Two fixed shafts a year are needed for an indoor dish-pointing rig, each carrying the whole moving head from a pedestal. Measured along the axis from the centre about which the head swings, the pedestal's face is 52 mm behind, with a 25 mm bore 6 mm deep, a 17 mm hole from its floor out through the pedestal's back, and four M6 threads on a 60 mm circle; two flanged bushes, 8 mm outside and 8 long with 12 mm flanges, sit opposite each other in line with two of those threads, their flanges bearing on faces 24 mm either side of the axis; and a gear with a 16 mm stem slides in from the front, its back 9 mm ahead of the centre and its stem ending 15 mm behind, pushed forward by a 13.5 mm spring that is 26 mm long under 180 N. The head brings up to 20 N m of bending with 850 N of thrust and may push the gear back by 0.3 mm at most, and a hex key must reach the flange screws from the front.

Everything here but the flange holes and the bush seats shares one axis, so it is turned, in C45; those are drilled and milled afterwards. The flange is 76 × 10 with a 5 mm pilot, and a 1.5 mm fillet leads into a 25 mm waist. Around the 16 mm bore, 20 N m gives 20,000 / 1,277 = 16 MPa.

The hub is 50 across. That carries the bush faces at 24 mm and still lets a key past to screws on a 30 mm radius. It ends 8.7 mm ahead of the centre, so the gear can retreat 0.3 mm and then lands on solid steel.

Inside, the 16 mm guide bore runs to 16 mm behind the centre. A 14 mm bore behind it houses the spring, and an M16 thread 20 deep from the rear takes a set screw that backs the spring up. The spring can therefore go in from behind, with the gimbals already built. The bush seats are bored in to the axis from both flats.

The part in build123d (millimetres):

```python
"""Fixed shaft."""

import math
from build123d import *

EDGE = 0.5  # lead-ins and broken edges
SLIP = 0.02  # a pilot or spigot under its bore
PITCH = {2.5: 0.45, 3: 0.5, 4: 0.7, 5: 0.8, 6: 1, 16: 2}  # ISO 261 coarse
CLEAR = {2.5: 2.9, 3: 3.4, 4: 4.5, 5: 5.5, 6: 6.6, 8: 9}  # ISO 273 medium
PEDESTAL_X = -52
SHAFT_D, FLANGE_D, FLANGE_T, FLANGE_PCD, SHAFT_FILLET = 25, 76, 10, 60, 1.5
PILOT_D = 25
PILOT_L = 5
FIXED_HUB_D = 50  # carries the rear inner pivots, and lets a driver past to the flange screws
HUB_BACK = 10
HUB_FRONT = 9
STEM_D, STEM_END, GEAR_FLOAT = 16, -15, 0.3
PRELOAD_D = 16
PRELOAD_TAP = 20
SHAFT_END = PEDESTAL_X - PILOT_L
PIVOT_D = 8
PIVOT_L = 8
PIVOT_WALL = 1
INNER_SEAT = 24
UP = (Align.CENTER, Align.CENTER, Align.MIN)
DOWN = (Align.CENTER, Align.CENTER, Align.MAX)


def section(*corners):
    """Half the section of a turned piece, as corners (r, z); a corner (r, z, c) is chamfered by c."""
    points = []
    for k, (r, z, *size) in enumerate(corners):
        here = Vector(r, z)
        beside = [Vector(corners[j % len(corners)][:2]) for j in (k - 1, k + 1)]
        points += [here + (other - here).normalized() * size[0] for other in beside] if size else [here]
    with BuildSketch(Plane.XZ) as half:
        Polygon(*points, align=None)
    return half.sketch


def inside_corner(piece, z):
    """The edge in which a shoulder at that height meets its shaft."""
    return piece.edges().filter_by(GeomType.CIRCLE).filter_by_position(Axis.Z, z - 0.1, z + 0.1).sort_by(SortBy.RADIUS)[0]


def radial(angle, radius, z=0):
    """A place on the side of a round piece: its z points outward, its x back along the axis."""
    return Rot(0, 0, angle) * Pos(radius, 0, z) * Rot(0, 90, 0)


def bore(d, depth, lead=EDGE):
    """A fitting hole with its lead-in."""
    Cylinder(d / 2, depth, align=DOWN, mode=Mode.SUBTRACT)
    Cone(d / 2, d / 2 + lead, lead, align=DOWN, mode=Mode.SUBTRACT)


def circle_of(pcd, start=0):
    return [polar_point(pcd / 2, start + 90 * k) for k in range(4)]


def polar_point(radius, angle):
    return radius * math.cos(math.radians(angle)), radius * math.sin(math.radians(angle))


def fixed_shaft_blank():
    face, front = PEDESTAL_X + FLANGE_T, HUB_FRONT - GEAR_FLOAT
    pilot, hub, core = (PILOT_D - SLIP) / 2, FIXED_HUB_D / 2, (PRELOAD_D - PITCH[PRELOAD_D]) / 2
    with BuildPart() as blank:
        revolve(section((PRELOAD_D / 2, SHAFT_END), (pilot, SHAFT_END, EDGE), (pilot, PEDESTAL_X), (FLANGE_D / 2, PEDESTAL_X, EDGE), (FLANGE_D / 2, face, EDGE),
                        (SHAFT_D / 2, face), (SHAFT_D / 2, -HUB_BACK), (hub, -HUB_BACK), (hub, front, EDGE), (STEM_D / 2, front, EDGE), (STEM_D / 2, STEM_END - 1),
                        (core, STEM_END - 1), (core, SHAFT_END + PRELOAD_TAP), (PRELOAD_D / 2, SHAFT_END + PRELOAD_TAP)), Axis.Z)
        fillet(inside_corner(blank, face), SHAFT_FILLET)
    return blank.part


with BuildPart() as shaft:
    add(fixed_shaft_blank())
    with Locations(*circle_of(FLANGE_PCD)):
        Hole(CLEAR[6] / 2)
    with Locations(radial(90, INNER_SEAT), radial(270, INNER_SEAT)):
        Box(2 * HUB_BACK, FIXED_HUB_D, PIVOT_L, align=UP, mode=Mode.SUBTRACT)
        bore(PIVOT_D, INNER_SEAT, PIVOT_WALL)

result = shaft.part
```
